Design the black frame round the touch screen on top of our robot. It hides the display's edge and closes the body.

Datum: the middle of the display case's front face, which slopes toward the user.

- Case: 292 mm up the slope, 500 mm across. The glass, 268 x 476 mm, stands 2.4 mm proud of it, in the middle.
- White body: its oval rim, about 615 mm across, ends 7.6 mm behind the case's face at the sides. Its lower edge lies about 203 mm down the slope from the datum and 6 mm behind that face, its upper edge about 184 mm up the slope and 10 mm behind. Leave a fine, even seam.
- Camera housing: 188 mm wide, at the middle of the lower edge. Keep the space over it open to 177 mm from the datum.
- Two thin signs are taped to the upper and the right margin; a knock at one gives 0.3 N m.

The frame must come off for display repairs. It gets wiped daily and leaned on. 20 a year.

A wide, shallow tray shape at 20 a year suits thermoforming: 3 mm ABS, drawn over one mould, routed and painted black.

It is an oval of 386 x 618 mm, 10 mm deep at the sides. Its sides lean in by about 11 degrees, so it leaves the mould freely, and the front edge has an 8 mm radius, which the sheet can follow without thinning much. That depth brings its edge to just under 1 mm from the white body, but only at the sides. With the same depth all round and an even oval of 382 mm, the seam would open to about 3 mm along the upper edge and 5 mm along the lower. So the lower edge comes out 4 mm further, to 202 mm from the datum, and this runs out to nothing at the sides.

The upper edge is routed about 2 mm deeper in the middle and almost 3 mm at its corners. The white body is cut level there, while the screen slopes by 39.5 degrees, and a square edge of that depth would strike it near the corners. So this edge is cut level too, and its tip sanded blunt before painting. It steps back to 10 mm at 142 mm up the slope, where the white side panels begin, which are cut parallel to the screen. That leaves about 1 mm all round.

The window is 270 x 478 mm, 1 mm clear of the glass all round. Round it the frame overlaps the display case by 11 mm, and tape on that land holds it, with no screws in view. With 3 mm of sheet the glass lies less than 1 mm below the surface, so a cloth passes over it.

A notch, 190 mm wide and 25 mm deep, frees the camera housing to 177 mm from the datum. That leaves 42 mm of sheet between notch and window.

CAD program (CadQuery, mm):

```python
"""Fascia. The origin lies in its front face, 3.15 mm (sheet and tape) in front of the display case's face; x runs up the slope, y to the user's left."""

import math
import cadquery as cq

WALL = 3  # formed ABS
FAR = 1500  # beyond every piece
SCREEN_L, SCREEN_W = 268, 476
SLOPE = 39.5  # of the screen
FASCIA_PLAN, FASCIA_H, FASCIA_R = (-202, 184, 309, 0.505, 3.4, 3.4), 10, 8  # the lower half is 4 mm longer than the upper
UPPER_X = 142  # from here up the slope the edge runs deeper
LEVEL_CUT = (8, 4.3)  # where the cut under the upper edge starts: depth, and distance inside the oval
POD_W = 188
POD_NOTCH = 25


def oval(rear, front, half, share, n_rear, n_front, count=48):
    """Points round a full oval, from its left side on."""
    mid, points = rear + share * (front - rear), []
    for k in range(count):
        c, s = -math.sin(2 * math.pi * k / count), math.cos(2 * math.pi * k / count)
        reach, n = (front - mid, n_front) if c > 0 else (mid - rear, n_rear)
        r = (abs(c) ** n + abs(s) ** n) ** (-1 / n)
        points.append(cq.Vector(mid + reach * r * c, half * r * s, 0))
    return points


def inset(points, by):
    """A level ring of points moved inward."""
    return [p + cq.Vector(0, 0, 1).cross(points[(k + 1) % len(points)] - points[k - 1]).normalized() * by for k, p in enumerate(points)]


def ring(points):
    return cq.Wire.assembleEdges([cq.Edge.makeSpline(points, periodic=True, parameters=list(range(len(points) + 1)))])


def level(plan, z, by=0):
    return ring([p + cq.Vector(0, 0, z) for p in inset(oval(*plan), by)])


def above_edge():
    """All above the routed edge; beyond UPPER_X the level cut sets the depth."""
    side = [(-FAR, -FASCIA_H), (UPPER_X, -FASCIA_H), (UPPER_X + 4, -FASCIA_H - 4), (FAR, -FASCIA_H - 4), (FAR, FAR), (-FAR, FAR)]
    return cq.Workplane("XZ").polyline(side).close().extrude(FAR, both=True)


def level_cut():
    """What is routed away under the upper edge, level like the white body's rim."""
    (deep, by), slope = LEVEL_CUT, math.radians(SLOPE)
    direction = cq.Vector(20 * math.cos(slope), 0, -20 * math.sin(slope))
    return cq.Workplane(obj=cq.Solid.extrudeLinear(level(FASCIA_PLAN, -deep, by), [], direction))


def fascia_body(wall=0):
    body = cq.Solid.makeLoft([level(FASCIA_PLAN, -3 * FASCIA_H, wall - 4), level(FASCIA_PLAN, -wall, 0.8 * wall + 2)])
    return cq.Workplane(obj=body).faces(">Z").edges().fillet(FASCIA_R - wall)


screen_window = cq.Workplane("XY").box(SCREEN_L + 2, SCREEN_W + 2, 40).edges("|Z").fillet(4)
pod_window = (
    cq.Workplane("XY")
    .box(2 * POD_NOTCH, POD_W + 2, 40)
    .edges("|Z")
    .fillet(14)
    .translate((FASCIA_PLAN[0], 0, 0))
)

result = (
    fascia_body()
    .intersect(above_edge(), clean=False)
    .cut(fascia_body(WALL), clean=False)
    .cut(level_cut(), clean=False)
    .cut(screen_window, clean=False)
    .cut(pod_window, clean=False)
)
```
